- Closes a folding quadcopter arm from below, over its motor leads, and forms the lower bearing of its hinge.
- Datum: hinge axis, u toward the motor at u = 82, v to the left seen from above, z up from the arm's top face.
- The ABS arm above is an open channel, 10.8 mm wide with 1 mm walls, that ends at z = −5.2. Round the motor it widens to 20 mm, with 1.1 mm walls, and reaches u = 94.2.
- It has 1.1 mm pilot holes at (15, −2.43), (44, −2.33) and (62, −1.23), in bosses that end at z = −5.1, and a 7.9 mm round opening at the hinge.
- Screws: thread-forming, 1.4 × 4 mm, with heads 2.7 mm across and 1.15 mm high.
- The body's shelf lies under the hinge at z = −7.8, 1.2 mm thick, with a 6.2 mm bore. The arm swings 113° over it.
- Heads of the motor's screws reach z = −5.0.
- Ground at z = −24.3.
- Load: 10 N upward under the motor in a bad landing.
- Make 200,000 a year.

Near the hinge the shelf sets the depth: the root ends at z = −7.6 and passes 0.2 mm above it. Farther out nothing is in the way, so the cover deepens gradually to meet a pod that hangs to z = −12.4 under the motor.

Its beam is a 1 mm trough in moulded ABS, like the arm, and the two form a box. At the root this has about 70 mm³ of section modulus. Ten newtons 76 mm away give about 11 MPa if the joint does not slip. Three screws from below, with their heads sunk in bosses, pull it together. Low spigots, 0.8 mm high, enter the arm at the hinge and the pod and keep the edges in line.

The lower bearing is a 6.0 mm stub in the shelf's 6.2 mm bore. It is cored from above down to a 1 mm end, so that it does not sink as it cools. A raised face round it, at z = −7.7, carries the arm on the shelf, so the rest of the root does not rub.

The walls at both ends are 1 mm too, so that they cool with the floor. If each spigot stood on a solid wall, the pod's sides would be 2.1 mm, and the hub's rim 2.7 mm on the side away from the motor. They would cool long after the 1 mm floor, and sink. So the pod's spigot is the tops of four ribs that stand in from its sides, 0.6 mm thick at the foot and 0.45 mm at the top. A groove 0.7 mm wide runs round the outside of the hub's spigot, from above down to z = −6.7, and leaves 1 mm over the raised face. The trough opens into the pod, because a wall between them would be over 2 mm thick at its corners.

CAD program (CadQuery, mm):

```python
"""Rear cover A."""

import math
import cadquery as cq

WALL, THIN, DRAFT = 1.2, 1.0, 1.0
PLAY = 0.2  # the pod's spigot stands THIN + PLAY in from the outline, which clears the arm's 1.1 wall by 0.1
CLEAR_D = 1.6
SINK_D = 3.1
GRIP = 1.0
ARM_L = 82.0
ARM_W, ARM_SEAM, ARM_DEPTH, ARM_EDGE_R, ARM_DRAFT = 10.8, 5.2, 7.6, 1.2, 2.0
ROOT_ANGLE, ROOT_L, BEND_L = 9.5, 11.0, 22.0
ARM_ROOT = [(0, 0), (5, 5), (10, 11), (15, 17), (19.5, 23.5), (23.5, 30.5)]  # u on the outer side, u on the inner side
ARM_BEAM = [ARM_ROOT[-1], (27, 33.5), (33, 38), (42, 44.5), (52, 53), (63, 63), (74.5, 74.5)]
COVER_SAG = [(0, 0), (23.5, 0), (30.5, 0.8), (42, 2.3), (63, 3.6), (75, 4.1)]  # u, and how much deeper than at the root the cover hangs
ARM_SCREWS = (15.0, 44.0, 62.0)
POD_R = 10.0
POD_TIP = 12.2
POD_TIP_W = 9.0
POD_DEPTH = 12.4
POD_RIB = 0.6  # thickness at the foot; thin enough not to sink the pod's sides
HUB_D = 11.2
HUB_ROOM_D = 7.8
THRUST = 0.1
STUB_D = 6.0
SHELF_Z = -ARM_DEPTH - 2 * THRUST


def tan(angle):
    return math.tan(math.radians(angle))


def post(at, z0, z1, d, draft=DRAFT):
    """A round boss or core pin that narrows from z0 toward z1, where it is d across."""
    foot, way, h = cq.Vector(at[0], at[1], z0), cq.Vector(0, 0, z1 - z0), abs(z1 - z0)
    if draft:
        solid = cq.Solid.makeCone(d / 2 + h * tan(draft), d / 2, h, foot, way)
    else:
        solid = cq.Solid.makeCylinder(d / 2, h, foot, way)
    return cq.Workplane(obj=solid)


def sunk_hole(at, z, floor):
    """A screw's way up to the face at z, with its head sunk in from the floor."""
    return post(at, floor - 0.5, z - GRIP, SINK_D, 0.6).union(post(at, z - GRIP - 0.1, z + 0.1, CLEAR_D, 0))


def arm_line(u):
    """How far the arm's middle stands off the straight line from hinge to motor."""
    knee = ROOT_L + BEND_L / 2
    rise, fall = tan(ROOT_ANGLE), tan(ROOT_ANGLE) * knee / (ARM_L - knee)
    bent = min(max(u - ROOT_L, 0), BEND_L)
    return rise * u - (rise + fall) * (bent ** 2 / 2 / BEND_L + max(u - ROOT_L - BEND_L, 0))


def cover_depth(u):
    (u0, d0), (u1, d1) = next(span for span in zip(COVER_SAG, COVER_SAG[1:]) if u <= span[1][0])
    return ARM_DEPTH + d0 + (d1 - d0) * (u - u0) / (u1 - u0)


def arm_beam(rows, inset=0.0):
    """A stretch of the cover under the arm, from the seam to its rounded back."""
    sections = []
    for u_out, u_in in rows:
        a = cq.Vector(u_out, arm_line(u_out) + ARM_W / 2, 0)
        b = cq.Vector(u_in, arm_line(u_in) - ARM_W / 2, 0)
        way, deep = (b - a) * (1 / ARM_W), cover_depth(u_out)
        r = 0.7 * ARM_EDGE_R + 0.45 * (deep - ARM_DEPTH) - 0.4 * inset
        high = deep - ARM_SEAM - inset
        sides = []
        for p, inward in ((a, way), (b, way * -1)):
            foot = p + inward * inset - cq.Vector(0, 0, ARM_SEAM)
            lean = cq.Vector(0, 0, -1) + inward * tan(ARM_DRAFT)
            start = foot - lean if inset else foot
            sides.append((start, foot + lean * (high - r), foot + lean * high))
        (a0, a1, a2), (b0, b1, b2) = sides
        a3, b3 = a2 + (b2 - a2) * (r / ARM_W), b2 + (a2 - b2) * (r / ARM_W)
        sections.append(cq.Wire.assembleEdges([
            cq.Edge.makeLine(a0, a1),
            cq.Edge.makeBezier([a1, a2, a3]),
            cq.Edge.makeLine(a3, b3),
            cq.Edge.makeBezier([b3, b2, b1]),
            cq.Edge.makeLine(b1, b0),
            cq.Edge.makeLine(b0, a0),
        ]))
    return cq.Workplane(obj=cq.Solid.makeLoft(sections))


def channel(inset=0.0):
    """The cover's beam from hub to pod, or with inset the channel in it."""
    end = ARM_BEAM[-1] if not inset else (75, 75)  # the channel opens into the pod
    return arm_beam(ARM_ROOT, inset).union(arm_beam([*ARM_BEAM[:-1], end], inset))


def pod_outline(inset=0.0):
    """The motor pod: round about the motor, with a blunt tip. Its sides are moved inward by inset."""
    corner = POD_R * tan(22.5) * 1.01
    half = [
        (ARM_L - POD_R, corner, POD_R - 0.2),
        (ARM_L - corner, POD_R, POD_R - 0.2),
        (ARM_L + corner, POD_R, POD_R - 0.2),
        (ARM_L + POD_TIP, POD_TIP_W / 2, 3.5),
    ]
    corners = [*((x, -y, r) for x, y, r in half), *reversed(half)]
    points = [cq.Vector(x, y, 0) for x, y, r in corners]
    arcs = []
    for k, p in enumerate(points):
        a = (p - points[k - 1]).normalized()
        b = (points[(k + 1) % len(points)] - p).normalized()
        p = p + (b - a) * (inset / a.cross(b).Length)
        run = (corners[k][2] - inset) * (b - a).Length / (a + b).Length
        arcs.append((p - a * run, p + b * run))
    path = cq.Workplane("XY").moveTo(arcs[-1][1].x, arcs[-1][1].y)
    for start, end in arcs:
        path = path.lineTo(start.x, start.y).tangentArcPoint((end.x, end.y), relative=False)
    return path.close()


def pod_form(z0, z1, inset=0.0, draft=DRAFT):
    """The pod's outline at z0, drawn up or down to z1 and narrowing by the draft."""
    form = pod_outline(inset).extrude(abs(z1 - z0), taper=draft)
    return (form if z1 > z0 else form.mirror("XY")).translate((0, 0, z0))


def pod_ribs():
    """Ribs that stand in from the pod's sides. Their tops rise above the seam, and are its spigot."""
    form = pod_form(-ARM_SEAM - 0.1, THIN - POD_DEPTH - 0.3, THIN / 2, ARM_DRAFT).union(
        pod_form(-ARM_SEAM - 0.5, -ARM_SEAM + 0.8, THIN + PLAY)
    )
    x0, x1, z0 = POD_R - 2.2, 20, THIN - POD_DEPTH - 0.5
    plate = (
        cq.Workplane("XY", origin=(0, 0, z0))
        .moveTo((x0 + x1) / 2, 0)
        .rect(x1 - x0, POD_RIB)
        .extrude(-4 - z0, taper=0.6)
    )
    return [
        form.intersect(plate.rotate((0, 0, 0), (0, 0, 1), angle).translate((ARM_L, 0, 0)))
        for angle in (60, 120, 240, 300)
    ]


floor, boss_z = -ARM_DEPTH + THIN, -ARM_SEAM + 0.1
arm_screws = [(u, arm_line(u)) for u in ARM_SCREWS]

cover = (
    channel()
    .union(post((0, 0), -ARM_SEAM, -ARM_DEPTH - THRUST, HUB_D - 0.1))
    .union(post((0, 0), -ARM_DEPTH, SHELF_Z - WALL, STUB_D, 0))
    .union(pod_form(-ARM_SEAM, -POD_DEPTH, 0, ARM_DRAFT).faces("<Z").edges().fillet(1.4))
)

# inside: spigots at hub and pod locate the cover in the arm; a groove round the hub's keeps the rim thin
cover = (
    cover.cut(channel(THIN))
    .cut(post((0, 0), -4, THIN - ARM_DEPTH - THRUST, HUB_D - 0.1 - 2 * THIN))
    .union(post((0, 0), floor - 0.3, -ARM_SEAM + 0.8, HUB_ROOM_D - 0.1, 0))
)

# the hollows in the hub, stub and pod
cover = (
    cover.cut(post((0, 0), -4, floor, HUB_ROOM_D - 2.1))
    .cut(post((0, 0), floor + 0.1, SHELF_Z - 0.2, STUB_D - 2.2))
    .cut(pod_form(-4, -POD_DEPTH + THIN, THIN, ARM_DRAFT))
)

for rib in pod_ribs():
    cover = cover.union(rib)
for at in arm_screws:
    cover = cover.union(post(at, THIN / 2 - cover_depth(at[0]), boss_z, SINK_D + 2 * THIN))
for at in arm_screws:
    cover = cover.cut(sunk_hole(at, boss_z, -cover_depth(at[0])))

result = cover.mirror("XZ")
```
